Three microswitches round the end of a switch shaft report its position: off, source I or source II. One cam must work them all. Angles are counted one way round, with the shaft at off.

- Shaft: 9.96 mm with two flats 8 mm apart, from a shoulder outward. A clip sits 8 mm from the shoulder.
- It turns +45° to II and -45° to I, up to 6° further on impact, at up to 3,000°/s.
- Switches: off at 0°, II at 120°, I at 240°. Their plungers point at the axis, 1.5 mm from the shoulder and 3.2 mm thick, with the edge of the tip rounded by 1 mm.
- Free plunger tips stand at 20 mm radius. They switch when pressed about 0.6 mm and bottom at 2.2 mm. The switch bodies begin at 22.8 mm.
- Off must show until the shaft has turned 17°, but not at 24°. I and II may show only within 5° of their ends.
- 3,000 a year.

Each switch gets its own lobe on one 3 mm rim, which lies under the plungers' middle. Polyamide slides well on them and moulds in one piece.

The rim has a radius of 19.9 mm, just clear of the free plungers. The lobes rise to 21.7 mm. They press by 1.7 mm, well past the switching point and 0.5 mm short of bottoming, and clear the switch bodies by 1.1 mm.

The off lobe has a top of 15° to each side and ramps of 12°. A plunger's rounded edge meets the ramp higher up than its middle does, so it is pressed by 0.6 mm until 7.3° down the ramp, and off shows to about 22°. The lobes for II and I are centred at 68° and 292°, 52° from their switches, with tops of only 2° to each side. They switch at about 43°, 2.3° before the end and 2.7° inside the limit, and stay under the plunger through the overrun. At 50° from their switches they would switch only 0.7° inside the limit. Those 0.7° are 0.13 mm of plunger travel, and switches differ by more; the cam's play on the shaft's flats alone is 1° to each side. At 52° the plunger is pressed by 0.1 mm at the limit and by 1.1 mm at the end. With the play taken off, a switch may differ by 0.25 mm either way. Some may differ by more, so the angle must still be measured on the built shaft, and a switch that shows too early, or not at the end, is exchanged. No lobe reaches a neighbour's switch.

A 15 mm hub fills the 8 mm to the clip, and the bore's flats turn the cam with the shaft. They also let it on half a turn round: then off never shows, I and II both show in its place, and at the ends they are reported the wrong way round. So the cam goes on with the shaft at off and its wide lobe toward the off switch, and a meter must find the off switch's contact closed there before the sources are connected.

The part in build123d (millimetres):

```python
"""Position cam. One lobe for each position switch.

The flats let it on either way round: fit it with the shaft at off and the wide lobe toward the off switch.
"""

import math
from build123d import *

DRAFT = 0.6  # degrees, on the hub
PLAY = 0.2
THROW = 45
CAM_R = 20
CAM_LIFT = 1.7
CAM_T = 8
CAM_FLATS = 8
LOBE_RAMP, LOBE_WAY = 12, THROW + 7  # degrees; I and II switch midway between their limit and the end
POSITION_SWITCHES = [(0, 0, 15), (120, LOBE_WAY, 2), (240, -LOBE_WAY, 2)]
SHAFT_END = 10
SIDE = Plane((0, 0, 0), x_dir=(0, -1, 0), z_dir=(-1, 0, 0))
ADD, CUT = Mode.ADD, Mode.SUBTRACT


def polar(r, angle, about=(0, 0)):
    return about[0] + r * math.cos(math.radians(angle)), about[1] + r * math.sin(math.radians(angle))


def span(middle, width):
    return middle - width / 2, middle + width / 2


def rect(u, v, r=0):
    """A rectangle between the ends u and v, with corners of radius r."""
    with BuildSketch() as sketch:
        with Locations((sum(u) / 2, sum(v) / 2)):
            Rectangle(abs(u[1] - u[0]), abs(v[1] - v[0]))
        if r:
            fillet(sketch.vertices(), r)
    return sketch.sketch


def discs(dia, *centres):
    with BuildSketch() as sketch:
        with Locations(*(centres or [(0, 0)])):
            Circle(dia / 2)
    return sketch.sketch


def outline(*corners):
    """A polygon; a third number rounds its corner."""
    area = sum(a[0] * b[1] - a[1] * b[0] for a, b in zip(corners, corners[1:] + corners[:1]))
    with BuildSketch() as sketch:
        Polygon(*[c[:2] for c in (corners if area > 0 else corners[::-1])], align=None)
        for u, v, r in (c for c in corners if len(c) == 3):
            fillet(sketch.vertices().sort_by_distance((u, v, 0))[0], r)
    return sketch.sketch


def fan(r, start, end):
    with BuildSketch() as sketch:
        with BuildLine():
            Polyline(polar(r, end), (0, 0), polar(r, start))
            ThreePointArc(polar(r, start), polar(r, (start + end) / 2), polar(r, end))
        make_face()
    return sketch.sketch


def two_flats(dia, flats):
    return discs(dia) & rect(span(0, flats), span(0, 2 * dia))


def prism(plane, sketch, start, end, mode, draft):
    """Extrudes a sketch, or a list of them, between two offsets of the plane. With draft it narrows toward the end."""
    first, way, solids = plane.offset(start), plane.z_dir * (end - start), []
    for face in (f for one in (sketch if isinstance(sketch, list) else [sketch]) for f in one.faces()):
        solid = Solid.extrude(first * face, way)
        sides = [f for f in solid.faces() if abs(f.normal_at().dot(plane.z_dir)) < 0.5]
        solids.append(solid.draft(sides, Plane(first.origin, z_dir=way), draft) if draft else solid)
    add(solids, mode=mode)


def along_x(sketch, start, end, mode=ADD, draft=0):
    prism(SIDE, sketch, -start, -end, mode, draft)


top, foot = CAM_R + CAM_LIFT, CAM_R - 0.5
with BuildPart() as cam:
    rim = discs(2 * CAM_R - PLAY)
    for angle, way, half in POSITION_SWITCHES:
        ramps = outline((0, 0), polar(foot, -half - LOBE_RAMP), polar(top, -half), polar(top, half), polar(foot, half + LOBE_RAMP))
        rim += Rot(0, 0, angle - way) * (fan(top, -half, half) + ramps)
    along_x(rim, 0, 3)
    along_x(discs(15), 3, CAM_T, draft=DRAFT)
    along_x(two_flats(SHAFT_END + PLAY, CAM_FLATS + PLAY / 2), 0, CAM_T, CUT)

result = cam.part
```
